A cleaning robot drives on two plastic wheels that need a running surface.

- Rim: 48 mm wide, outside diameter 171 mm at the inner edge, tapering to 170 mm at the outer edge.
- The axle stands 100 mm above the floor.
- The wheel's steel bracket stands 16 mm inboard of the rim's inner edge. Its bolt heads come within 10 mm of that edge's plane, but lie no farther than 37 mm from the axle's centre.
- Load 830 N on each wheel, drive torque up to 35 N m, 1.2 m/s.
- Must grip wet floors with detergent and leave no marks on them.
- 2,400 a year.

Grip on a wet floor decides the material: natural rubber, in a non-marking compound. The axle height sets the outside diameter at 200 mm, which leaves 14.5 to 15 mm of rubber on the rim, enough to soften joints in the floor.

I compression-mould it as a plain ring and bond it to the rim. The bore follows the rim's taper. A bond is ample: 35 N m at 85 mm radius is 412 N, spread over about 25,600 mm², or 0.016 MPa.

The ring is 50 mm wide. It is flush with the rim inboard, which keeps it 16 mm from the bracket, and stands 2 mm past the rim outboard. Both running edges have a 6 mm radius, so they don't tear when the robot turns on the spot. The tread is smooth, with no grooves to carry dirt back onto a clean floor.

CAD program (build123d, mm):

```python
"""Tyre. The axle lies along z, which points outboard; the rim's inner edge is at z = 22."""

from math import acos, radians, sin, tan
from build123d import *

Z = Vector(0, 0, 1)
ADD = Mode.ADD


def corner(before, here, after, r):
    """Start, middle and end of the arc that rounds a corner."""
    a, b = (before - here).normalized(), (after - here).normalized()
    half = acos(a.dot(b)) / 2
    return here + a * (r / tan(half)), here + (a + b).normalized() * (r / sin(half) - r), here + b * (r / tan(half))


def outline(corners, grow=0.0):
    """The face inside corners (u, v, radius), with every side moved out by grow."""
    points = [Vector(c[0], c[1]) for c in corners]
    turn = 1 if sum(a.cross(b).Z for a, b in zip(points, points[1:] + points[:1])) > 0 else -1
    moved, radii = [], []
    for before, here, after, c in zip(points[-1:] + points, points, points[1:] + points[:1], corners):
        m, n = ((q - p).normalized().cross(Z) * turn for p, q in ((before, here), (here, after)))
        moved.append(here + (m + n) * (grow / (1 + m.dot(n))))
        radii.append(max(c[2] + (grow if m.cross(n).Z * turn > 0 else -grow), 0.5) if len(c) > 2 and c[2] else 0)
    arcs = [corner(a, b, c, r) if r else (b, b, b) for a, b, c, r in zip(moved[-1:] + moved, moved, moved[1:] + moved[:1], radii)]
    edges = []
    for arc, following, r in zip(arcs, arcs[1:] + arcs[:1], radii):
        edges += [Edge.make_three_point_arc(*arc)] if r else []
        edges += [Edge.make_line(arc[2], following[0])] if (arc[2] - following[0]).length > 1e-4 else []
    return Face(Wire(edges))


def turned(profile, spots=(Location(),), mode=ADD):
    """A revolve about z of the corners (diameter, z), at each of spots."""
    solid = Solid.revolve(Plane.XZ * outline([(c[0] / 2, *c[1:]) for c in profile]), 360, Axis.Z)
    add([spot * solid for spot in spots], mode=mode)


DRAFT = 0.6
WHEEL_D = 200
WHEEL_W = 50
TYRE_Z = 22
RIM_D, RIM_WEB = 170, (66, 70)
RIM_FOOT_D = RIM_D + 2 * (RIM_WEB[1] - TYRE_Z) * tan(radians(DRAFT))
TYRE_EDGE = [(WHEEL_D, TYRE_Z, 6), (WHEEL_D, TYRE_Z + WHEEL_W, 6)]

with BuildPart() as tyre:
    turned([(RIM_FOOT_D, TYRE_Z), *TYRE_EDGE, (RIM_D, TYRE_Z + WHEEL_W), (RIM_D, RIM_WEB[1])])

result = tyre.part
```
